Each pole of a 690 V circuit breaker has an arc chute with twelve splitters in a row, at a pitch of 4 mm, between two end rails. They cut an arc of up to 55 kA into 13 short ones and cool it. Two poles in series must outdo the mains peak of 976 V.

Heights count from the two ledges on which a splitter stands. The ledges are 44.8 apart, and the walls above them 49.2. Teeth 1.3 wide at both sides keep the splitters apart. A baffle closes the chute at height 72.

Six copper fingers, 42 wide together, sweep past underneath as the pole opens. The outer ones reach up to -10. The middle two, 13.2 wide together, reach -7.5 and draw the arc. Production takes 144,000 splitters a year.

An AC arc goes out as its current passes zero, and stays out if the gaps then hold off the returning voltage. A short gap between metal plates regains roughly 150 V within microseconds. Uncut, the arcs of two poles would have two such gaps and hold 300 V, 676 V short of the peak. Twelve splitters make 13 gaps a pole, and the 26 of two poles hold 3900 V, four times the peak. Plates hot from a heavy fault hold less, but even a voltage that swings back to twice the peak asks only about 75 V of each gap. While the arc burns, every gap also costs it roughly 25 V, or 650 V over two poles, which curbs the current.

The plates must be magnetic to pull the arc in, which makes DC01 steel the natural choice. Nickel plating protects it from rust, and blanking from strip suits 144,000 a year. At 2.5 mm thick a plate weighs about 70 g and soaks up heat, yet leaves 1.5 mm between neighbours for arc and gas.

The lower edge has a notch that narrows upward to a rounded throat 11 mm above the ledges. The arc's own field drives it toward the closed end of such a notch. The notch also clears the middle fingers by about 7 mm.

Beside it, two legs hang down to -7, close to where the arc starts but 3 mm above the outer fingers. They are 44.4 across and pass between the ledges. Shoulders 2.3 wide rest on these, and the plate fills the chute's height of 72.

The model, in FreeCAD:

```python
"""Splitter. Its shoulders stand in the grooves of the housing; its legs hang down to the path of the fingers' horns."""

import FreeCAD as App
import Part
from FreeCAD import Vector

splitter_thickness = 2.5
splitter_half = 24.5
splitter_z = (178, 250)
splitter_shoulder, splitter_vee = 2.3, ((0, 14, 1.5), (4, 3, 3), (18, -7, 1))  # half of the notch that draws the arc in

tall, leg, (throat, *vee) = splitter_z[1] - splitter_z[0], splitter_half - splitter_shoulder, splitter_vee
edge = [*vee, (leg, *vee[-1][1:]), (leg, 0), (splitter_half, 0), (splitter_half, tall, 1)]

# corners (u, v), or (u, v, radius) where they are round
corners = [throat, *edge, *[(-u, *rest) for u, *rest in reversed(edge)]]
points = [Vector(c[0], c[1], -splitter_thickness / 2) for c in corners]
plate = Part.Face(Part.makePolygon(points + points[:1])).extrude(Vector(0, 0, splitter_thickness))
for u, v, radius in (c for c in corners if len(c) == 3):
    plate = plate.makeFillet(radius, [e for e in plate.Edges if (e.CenterOfMass - Vector(u, v, 0)).Length < 1e-4])

result = plate
Part.show(result)
```
